Closes the gear case of a robot's left drive wheel and carries the axle's outer bearing. Datum: the axle's axis on the case's open face. The bearing, 8 x 16 x 5, starts at that face and takes about 35 N. Two fixed 2 mm gear pins, 22.4 and 39.8 mm ahead, stand 1.95 mm proud and bring up to 25 N each. The gear on the farther pin has a gate scar, up to 0.6 high, at 2.4 mm radius. The motor's pinion, 51.5 ahead and 6.75 up, ends 5.65 below the face and must not creep off. A 4 mm swing pin passes 57 ahead and 11 down. The case has 1.75 mm pilot holes at 35 ahead and 16.5 up, 35 ahead and 15 down, and 22 behind. Its outline is that of a taut belt round circles of 21 mm radius about the axle, 13 about the pinion, 5.5 about the swing pin and 4 about the rear hole. Outside, the wheel's rim turns 4 mm from the face, hollow within 50 mm diameter. Hair and grit are about. Yearly need: 200,000.

Bearing and pins must keep their centres under load, so I mould the cover in glass-filled PBT, which is stiff and hardly swells with moisture. It is a 2 mm plate with the mould parted at its inner face.

A 20 mm boss reaches into the hollow wheel and holds the bearing. Its bore is 15.95 mm over the last 2.9 mm and slightly wider before that, so the bearing starts straight and then grips. A 13 mm hole leaves a 1.5 mm lip against the outer ring.

The pins stand almost as high as the plate is thick, so each gets a blind cap, bored 2.05 mm, which rises 3.15 mm from the face and still clears the wheel's rim by 0.85. A ring groove 0.6 deep lets the gear's gate scar run free. A 3.6 mm peg reaches in to 0.6 mm from the pinion, so it cannot leave its shaft.

The part in build123d (millimetres):

```python
"""Left gear cover. The axle's axis is x = y = 0 and the case's open face is z = 99; x runs to the rear, y up and z out toward the wheel."""

import math
from build123d import *

DRAFT = 0.6
GATE_ROOM = 0.6  # depth of the reliefs that clear the scars of gates
WALL = 2
CLEAR = {2.2: 2.5, 2.9: 3.3, 3.5: 3.9}
PIN_FLOOR = 0.95
WHEEL_STAGES = [(0.8, 12, 44), (0.6, 12, 46), (0.5, 12, 42)]  # module, pinion, wheel, from the axle back: 49.2 to 1
MOTOR_RISE = 30  # the last stage climbs at this angle
PIVOT = (-57, -11)
PIVOT_D = 4
CASE_X = (86, 99)
CASE_R = 21
SECOND_GATE = 2.4
CASE_SCREWS = [(-35, 16.5), (-35, -15), (22, 0)]
CUT = Mode.SUBTRACT
ASIDE = Mode.PRIVATE


def polar(r, angle, centre=(0, 0)):
    return centre[0] + r * math.cos(math.radians(angle)), centre[1] + r * math.sin(math.radians(angle))


def around(r, azimuth, centre=(0, 0)):
    return polar(r, azimuth - 90, centre)


def rect(x0, x1, y0, y1, r=0, grow=0):
    with BuildSketch() as sketch:
        with Locations(((x0 + x1) / 2, (y0 + y1) / 2)):
            size = abs(x1 - x0) + 2 * grow, abs(y1 - y0) + 2 * grow
            RectangleRounded(*size, r + grow) if r and r + grow > 0 else Rectangle(*size)
    return sketch.sketch


def disc(d, x=0, y=0):
    with BuildSketch() as sketch:
        with Locations((x, y)):
            Circle(d / 2)
    return sketch.sketch


def discs(d, places):
    return [disc(d, *place) for place in places]


def outline(*corners):
    """A polygon through (x, y) or (x, y, corner radius)."""
    with BuildSketch() as sketch:
        Polygon(*[c[:2] for c in corners], align=None)
        for x, y, r in (c for c in corners if len(c) > 2):
            fillet(sketch.vertices().sort_by_distance((x, y, 0))[0], r)
    return sketch.sketch


def belt(*wheels, grow=0):
    """The outline of a belt laid anticlockwise round circles (x, y, r)."""
    wheels = [(x, y, r + grow) for x, y, r in wheels]
    pairs = list(zip(wheels, wheels[1:] + wheels[:1]))
    leave = [math.degrees(math.atan2(b[1] - a[1], b[0] - a[0]) - math.acos((a[2] - b[2]) / math.dist(a[:2], b[:2]))) for a, b in pairs]
    with BuildSketch() as sketch:
        with BuildLine():
            for k, (a, b) in enumerate(pairs):
                wrap = (leave[k] - leave[k - 1]) % 360
                ThreePointArc(*[polar(a[2], leave[k] - wrap * part, a) for part in (1, 0.5, 0)])
                Line(polar(a[2], leave[k], a), polar(b[2], leave[k], b))
        make_face()
    return sketch.sketch


def prism(sketches, start, end, mode=Mode.ADD, on=Plane.XY, draft=DRAFT):
    """Extrudes sketches from one level of a plane to another; the draft narrows them on the way."""
    way = on.z_dir * (end - start)
    solids = [Solid.extrude(on.offset(start) * f, way) for sketch in (sketches if isinstance(sketches, list) else [sketches]) for f in sketch.faces()]
    if draft:
        root = Plane(on.offset(start).origin, z_dir=way)
        solids = [s.draft([f for f in s.faces() if abs(f.normal_at().dot(on.z_dir)) < 0.5], root, draft) for s in solids]
    if mode != ASIDE:
        add(solids, mode=mode)
    return solids[0] if len(solids) == 1 else Compound(solids)


def slab(sketches, start, end, mode=Mode.ADD, on=Plane.XY):
    """A prism without draft, for low walls and bought parts."""
    return prism(sketches, start, end, mode, on, 0)


def turned(profile, mode=Mode.ADD, span=(0, 360), at=(0, 0)):
    """Revolves an (r, z) sketch about an upright axis, between two azimuths."""
    plane = Plane((*at, 0), x_dir=(*around(1, span[0]), 0), z_dir=(*around(1, span[0] - 90), 0))
    return revolve(plane * profile.faces()[0], Axis((*at, 0), (0, 0, 1)), span[1] - span[0], mode=mode)


def bearing_seat(d, mouth, floor, at=(0, 0)):
    """A bore that grips over its last 2.9."""
    land = floor + math.copysign(2.9, mouth - floor)
    turned(outline((0, mouth), (d / 2 + 0.15, mouth), (d / 2, land), (d / 2, floor), (0, floor)), CUT, at=at)


def distance(stage):
    return stage[0] * (stage[1] + stage[2]) / 2


THIRD = (-distance(WHEEL_STAGES[0]), 0)
SECOND = (THIRD[0] - distance(WHEEL_STAGES[1]), 0)
MOTOR = polar(distance(WHEEL_STAGES[2]), 180 - MOTOR_RISE, SECOND)
GEAR_X = CASE_X[0] + WALL + 0.15  # where the gears' hubs begin


def case_outline():
    return belt((*CASE_SCREWS[2], 4), (0, 0, CASE_R), (*MOTOR, 13), (*PIVOT, 5.5), (0, 0, CASE_R))


def gate_track(at, r, face, way=-1):
    """A ring groove in a gear's thrust face, over which the scar of its gate runs free."""
    turned(rect(r - 0.8, r + 0.8, face, face + way * GATE_ROOM), CUT, at=at)


def pin_caps(places, face, tip):
    """Blind seats in a cover for the free ends of gear pins."""
    slab(discs(5, places), face, tip + 1.2)
    slab(discs(2.05, places), face, tip + 0.2, CUT)


x = CASE_X[1]
with BuildPart() as part:
    slab(case_outline(), x, x + WALL)
    prism(disc(20), x + WALL, x + 6.2)
    bearing_seat(15.95, x, x + 5)
    slab([disc(13), disc(PIVOT_D + 0.2, *PIVOT)] + discs(CLEAR[2.2], CASE_SCREWS), x, x + 6.2, CUT)
    pin_caps([THIRD, SECOND], x, CASE_X[0] + PIN_FLOOR + 14)
    gate_track(SECOND, SECOND_GATE, x, 1)
    prism(disc(3.6, *MOTOR), x, GEAR_X + 5.8)  # keeps the pinion on its shaft

result = part.part
```
